- Closes the rear of a 194 mm square servo motor and carries its locating bearing, brake and resolver. 200 a year.
- Datum: joint with the motor body, z = 0, plus rearward. Angles run anticlockwise seen from the front.
- Body: bore 160, 5 deep; four M8 tie bolts on 176, first at 22.5°, put in from the rear; 4 mm dowel at 67.5°.
- Driver paths for four M12 screws pass the corners on a 215 circle.
- Brake: 126 diameter, back at z = 3, tapped M6 on a 104 circle at 45°; 32 N m.
- Bearing: 25 × 52 × 15, z = 3 to 18, kept in by the brake's back.
- Resolver: 52.37 diameter, front at z = 21.5, rim, which ends at z = 38, held by three cleats under M4 screws on 62, first at 60°. Its leads must unplug here, at an M8 panel connector with an M10 × 0.75 mounting thread, and run forward past the brake.
- Rear cover: 144 diameter at z = 43.5, pilot 120, four M5 screws on 131, first at 22.5°; 4 mm dowel on the same circle at 67.5°.
- Vibration, oil mist.

A plate, a barrel and a hub with a hollow between them suit a sand casting in A356 at this volume. Outer walls and hollow have 1.5° draft, and only the seats are machined.

The hub holds bearing and resolver on one axis. A 3.5 mm lip between them takes the bearing's rear face. The brake's pilot is a 3 mm recess in front, so screwing the brake home also traps the bearing. The web there is 15 mm thick, with spot faces for the four brake screws at its rear.

The plate is 13 mm thick and follows the body's notched square, which keeps the screw paths open. From it a 144 mm barrel runs back 30.5 mm to the cover, braced by 24 ribs, 4 mm thick at their thin end. Tie bolt heads sit in 14 mm seats cut between the ribs. A hole tapped M10 × 0.75 in the hollow's floor takes the small connector. From it a channel 10 wide and 8 deep leads the wires out past the brake.

The part in build123d (millimetres):

```python
"""Rear shield. Here z runs forward from the joint with the motor body, so the brief's rearward distances are negative."""

import functools
import math
from build123d import *

CENTRING = 0.01  # j6 in H6: play of the spigot in the motor body's bore
EDGE = 0.5  # lead-in and edge break
PITCH = {2.5: 0.45, 3: 0.5, 4: 0.7, 5: 0.8, 6: 1, 8: 1.25, 12: 1.75}  # ISO coarse threads
CLEARANCE = {3: 3.4, 4: 4.5, 5: 5.5, 6: 6.6, 8: 9, 12: 13.5}  # ISO 273 medium
DRILL_POINT = 140
DOWEL_D = 4
DOWEL_HOLE = 7
DOWEL_PLAY, DOWEL_GRIP = 0.2, 0.02  # drilled over size in the piece that lifts off a dowel, reamed under size in the one that holds it
SQUARE = 194
BODY_L = 138
NOTCH, NOTCH_R = 65.5, 11.5  # corner valleys that clear the flange screws
TIE_CIRCLE = 176
TIE_AT = 22.5
TIE_D = 8
BODY_DOWEL_AT = 67.5
SHIELD_SPIGOT = 4
FLANGE_T = 13
STEP_T = 4.5
SHIELD_POCKET = 146
REAR_PLATE_T, REAR_LOBE_R = 13, 7
BARREL_D, BARREL_L = 144, 30.5
BARREL_BORE, REAR_WEB = 120, 18
RIBS, RIB_T, RIB_L, RIB_REACH, RIB_BLEND = 24, 4, 28, 107, 2
REAR_HUB_D, REAR_HUB_L = 74, 37.5
REAR_BEARING = (25, 52, 15)  # 6205, locating: the brake's back holds its outer ring
REAR_SPOT = 1.5  # depth of the spot faces in the cast pocket
TIE_SEAT_D, TIE_SEAT = 14, 2
LEAD_CHANNEL_W, LEAD_CHANNEL, LEAD_CHANNEL_DEPTH = 10, 67, 8  # way for the resolver socket's leads
RESOLVER_SOCKET_R = 48
RESOLVER_SOCKET_D = 10  # tapped M10 x 0.75, drawn at its nominal size
RESOLVER_SOCKET_SPOT = 16
REAR_COVER_SPIGOT, REAR_COVER_CIRCLE, REAR_COVER_AT, REAR_COVER_DOWEL_AT = 2, 131, 22.5, 67.5
SHIELD_DRAFT = 1.5
STATOR_D = 160
BRAKE_D = 126
BRAKE_CIRCLE = 104
BRAKE_AT = 45
BRAKE_PILOT_L = 3
BRAKE_SCREW = 6
BRAKE_SCREW_SPOT = 11
RESOLVER_BORE = 52.4
RESOLVER_SEAT = 16
RESOLVER_CLAMP_CIRCLE = 62
RESOLVER_CLAMP_AT = 60
X_BODY_FRONT = -FLANGE_T - STEP_T
X_BODY = X_BODY_FRONT - BODY_L
X_BRAKE = X_BODY - BRAKE_PILOT_L
X_REAR_BEARING = X_BRAKE - REAR_BEARING[2]
UP = (Align.CENTER, Align.CENTER, Align.MIN)


def polar(r, angle):
    return r * math.cos(math.radians(angle)), r * math.sin(math.radians(angle))


def circle_of(count, d, first=0):
    return [polar(d / 2, first + 360 * k / count) for k in range(count)]


TIE_HOLES = circle_of(4, TIE_CIRCLE, TIE_AT)
BODY_DOWEL = [polar(TIE_CIRCLE / 2, BODY_DOWEL_AT)]
BRAKE_HOLES = circle_of(4, BRAKE_CIRCLE, BRAKE_AT)
RESOLVER_HOLES = circle_of(3, RESOLVER_CLAMP_CIRCLE, RESOLVER_CLAMP_AT)
REAR_COVER_HOLES = circle_of(4, REAR_COVER_CIRCLE, REAR_COVER_AT)
REAR_COVER_DOWEL = [polar(REAR_COVER_CIRCLE / 2, REAR_COVER_DOWEL_AT)]


def chamfered(corners):
    """For each (diameter, z, chamfer) corner of a closed section, its one or two (radius, z) points."""
    flat = [Vector(c[0] / 2, c[1]) for c in corners]
    beside = lambda k: (flat[k - 1], flat[(k + 1) % len(flat)])
    cut = [[p + (n - p).normalized() * c[2] for n in beside(k)] if len(c) > 2 else [p] for k, (p, c) in enumerate(zip(flat, corners))]
    return [[(p.X, p.Y) for p in points] for points in cut]


def half_section(outside, inside=None):
    """Sketch to revolve about Z."""
    inside = inside or [(0, outside[0][1]), (0, outside[-1][1])]
    with BuildSketch(Plane.XZ) as section:
        Polygon(*[p for points in chamfered(outside + inside[::-1]) for p in points], align=None)
    return section.sketch


def band(inner, outer, z, width, chamfer_by=0):
    """Sketch of a plain ring or a groove, to revolve about Z."""
    edge = (chamfer_by,) if chamfer_by else ()
    return half_section([(outer, z, *edge), (outer, z + width, *edge)], inner and [(inner, z, *edge), (inner, z + width, *edge)])


def tap_drill(d, pitch=None):
    return round((d - (pitch or PITCH[d])) * 10 + 0.01) / 10


def drill_depth(d, thread, pitch=None):
    """Depth of the full drilled diameter under a blind thread."""
    return thread + 2.5 * (pitch or PITCH[d])


def point_length(d):
    return d / 2 / math.tan(math.radians(DRILL_POINT / 2))


@functools.cache
def blind_hole(d, depth):
    """Cutter for a drilled or reamed hole, from z = 0 down."""
    with BuildPart() as hole:
        revolve(half_section([(0, -depth - point_length(d)), (d, -depth), (d, 0)], [(0, 0)]), Axis.Z)
    return hole.part


@functools.cache
def tapped_hole(d, thread, pitch=None):
    """Cutter for a blind tapped hole, from z = 0 down."""
    with BuildPart() as hole:
        revolve(band(0, d, -thread, thread), Axis.Z)
        add(blind_hole(tap_drill(d, pitch), drill_depth(d, thread, pitch)))
    return hole.part


def from_above(z, points):
    return [Pos(x, y, z) for x, y in points]


def from_below(z, points):
    return [Pos(x, y, z) * Rot(180, 0, 0) for x, y in points]


def notched_square(lobe_r=0):
    """The motor's outline: a square with a round-bottomed valley at each corner."""
    with BuildSketch() as outline:
        Rectangle(SQUARE, SQUARE)
        with GridLocations(2 * NOTCH + SQUARE / 2, 2 * NOTCH + SQUARE / 2, 2, 2):
            RectangleRounded(SQUARE / 2, SQUARE / 2, NOTCH_R, mode=Mode.SUBTRACT)
        if lobe_r:
            fillet([v for v in outline.vertices() if max(abs(v.X), abs(v.Y)) > SQUARE / 2 - 1], lobe_r)
    return outline.sketch


def draft_over(length):
    """What the casting draft takes off a diameter over that length."""
    return 2 * length * math.tan(math.radians(SHIELD_DRAFT))


BARREL_END = -REAR_PLATE_T - BARREL_L
REAR_BEARING_SEAT, REAR_SPOT_Z = X_REAR_BEARING - X_BODY, REAR_SPOT - REAR_WEB
REAR_SHIELD_BORE = [(RESOLVER_BORE, -REAR_HUB_L, EDGE), (RESOLVER_BORE, RESOLVER_SEAT - REAR_HUB_L), (REAR_BEARING[1] - 7, RESOLVER_SEAT - REAR_HUB_L), (REAR_BEARING[1] - 7, REAR_BEARING_SEAT),
                    (REAR_BEARING[1], REAR_BEARING_SEAT), (REAR_BEARING[1], -BRAKE_PILOT_L, EDGE), (BRAKE_D, -BRAKE_PILOT_L), (BRAKE_D, 0, EDGE), (SHIELD_POCKET + 2, 0), (SHIELD_POCKET + 2, SHIELD_SPIGOT, EDGE)]
REAR_SHIELD_SPIGOT = [(STATOR_D - CENTRING, 0), (STATOR_D - CENTRING, SHIELD_SPIGOT, EDGE)]
REAR_COVER_THREAD, RESOLVER_THREAD = 11, 10
BARREL_SEAT = REAR_COVER_SPIGOT + 1
BARREL_CAST_BORE = BARREL_BORE - 4
BARREL = [(BARREL_D, BARREL_END, EDGE), (BARREL_D + draft_over(BARREL_L), -REAR_PLATE_T), (STATOR_D + 8, -REAR_PLATE_T), (STATOR_D + 8, 0)]
BARREL_MOUTH = [(BARREL_BORE, BARREL_END, EDGE), (BARREL_BORE, BARREL_END + BARREL_SEAT), (BARREL_CAST_BORE - 6, BARREL_END + BARREL_SEAT), (BARREL_CAST_BORE - 6, -REAR_HUB_L)]
RIB_ANGLES = [360 * k / RIBS for k in range(RIBS)]


def rear_shield_pocket(over=0):
    """The cast hollow between barrel and hub."""
    deep = -REAR_WEB - BARREL_END
    with BuildSketch(Plane.XZ) as pocket:
        Polygon(((REAR_HUB_D + draft_over(deep)) / 2, -REAR_WEB), ((REAR_HUB_D - draft_over(over)) / 2, BARREL_END - over),
                ((BARREL_CAST_BORE + draft_over(deep + over)) / 2, BARREL_END - over), (BARREL_CAST_BORE / 2, -REAR_WEB), align=None)
        fillet(pocket.vertices().group_by(Axis.Y)[-1], 3)
    return pocket.sketch


def rib_reach(angle):
    """A rib runs out at the plate's edge."""
    off = abs((angle + 45) % 90 - 45)
    edge = (NOTCH + NOTCH_R) * math.sqrt(2) - NOTCH_R if off > 40 else SQUARE / 2 / math.cos(math.radians(off))
    return min(edge - RIB_BLEND, RIB_REACH)


@functools.cache
def rib(reach):
    """A gusset with a round back, drafted toward the barrel's end; both its ends are sunk in the casting."""
    run, foot = (reach - BARREL_D / 2) / RIB_L, BARREL_D / 2 - 8
    with BuildPart() as gusset:
        for z, r, t in ((1 - REAR_PLATE_T, reach + run, RIB_T + draft_over(RIB_L)), (-REAR_PLATE_T - RIB_L - 1.5 / run, BARREL_D / 2 - 1.5, RIB_T)):
            with BuildSketch(Plane.XY.offset(z)):
                with Locations(((foot + r) / 2, 0)):
                    SlotOverall(r - foot, t)
        loft(ruled=True)
    return gusset.part


def ribbed_blank(stock=0):
    """Plate, barrel and ribs of the rear shield, solid, with that much stock on both ends."""
    with BuildPart() as blank:
        plain = revolve(half_section([(BARREL_D - draft_over(10), BARREL_END - 10), BARREL[1], (1.5 * SQUARE, -REAR_PLATE_T), (1.5 * SQUARE, stock)]), Axis.Z)
        ribs = [rib(rib_reach(angle)).rotate(Axis.Z, angle) for angle in RIB_ANGLES]
        add(ribs)
        root = blank.edges().filter_by(GeomType.CIRCLE).filter_by(lambda e: abs(2 * e.radius - BARREL[1][0]) < 0.01)
        fillet([*new_edges(plain, *ribs, combined=blank.part), *root], RIB_BLEND)
        with BuildSketch(Plane.XY.offset(stock)):
            add(notched_square(REAR_LOBE_R))
        extrude(amount=BARREL_END - 2 * stock, taper=SHIELD_DRAFT, mode=Mode.INTERSECT)
    return blank.part


with BuildPart() as shield:
    add(ribbed_blank())
    chamfer(shield.edges().group_by(Axis.Z)[0], EDGE)
    Hole(REAR_COVER_CIRCLE / 2)
    revolve(half_section([(REAR_COVER_CIRCLE + 2, BARREL_END), (REAR_COVER_CIRCLE + 2, -1), (STATOR_D - CENTRING, -1), REAR_SHIELD_SPIGOT[1]], BARREL_MOUTH + REAR_SHIELD_BORE), Axis.Z)
    revolve(rear_shield_pocket(), Axis.Z, mode=Mode.SUBTRACT)
    with Locations(*from_below(-REAR_PLATE_T - RIB_BLEND, TIE_HOLES)):
        CounterBoreHole(CLEARANCE[TIE_D] / 2, TIE_SEAT_D / 2, TIE_SEAT + RIB_BLEND)
    for holes, d, spot in ((BRAKE_HOLES, CLEARANCE[BRAKE_SCREW], BRAKE_SCREW_SPOT), ([(RESOLVER_SOCKET_R, 0)], RESOLVER_SOCKET_D, RESOLVER_SOCKET_SPOT)):
        with Locations(*from_below(REAR_SPOT_Z, holes)):
            Cylinder(spot / 2, REAR_WEB, align=UP, mode=Mode.SUBTRACT)
            Hole(d / 2)
    with Locations(*from_above(0, BODY_DOWEL)):
        add(blind_hole(DOWEL_D + DOWEL_PLAY, DOWEL_HOLE), mode=Mode.SUBTRACT)
    with Locations(*from_below(BARREL_END, REAR_COVER_HOLES)):
        add(tapped_hole(5, REAR_COVER_THREAD), mode=Mode.SUBTRACT)
    with Locations(*from_below(BARREL_END, REAR_COVER_DOWEL)):
        add(blind_hole(DOWEL_D - DOWEL_GRIP, DOWEL_HOLE), mode=Mode.SUBTRACT)
    with Locations(*from_below(-REAR_HUB_L, RESOLVER_HOLES)):
        add(tapped_hole(4, RESOLVER_THREAD), mode=Mode.SUBTRACT)
    with BuildSketch():
        with Locations(((RESOLVER_SOCKET_R + LEAD_CHANNEL) / 2, 0)):
            SlotCenterToCenter(LEAD_CHANNEL - RESOLVER_SOCKET_R, LEAD_CHANNEL_W)
    extrude(amount=-LEAD_CHANNEL_DEPTH, mode=Mode.SUBTRACT)

result = shield.part
```
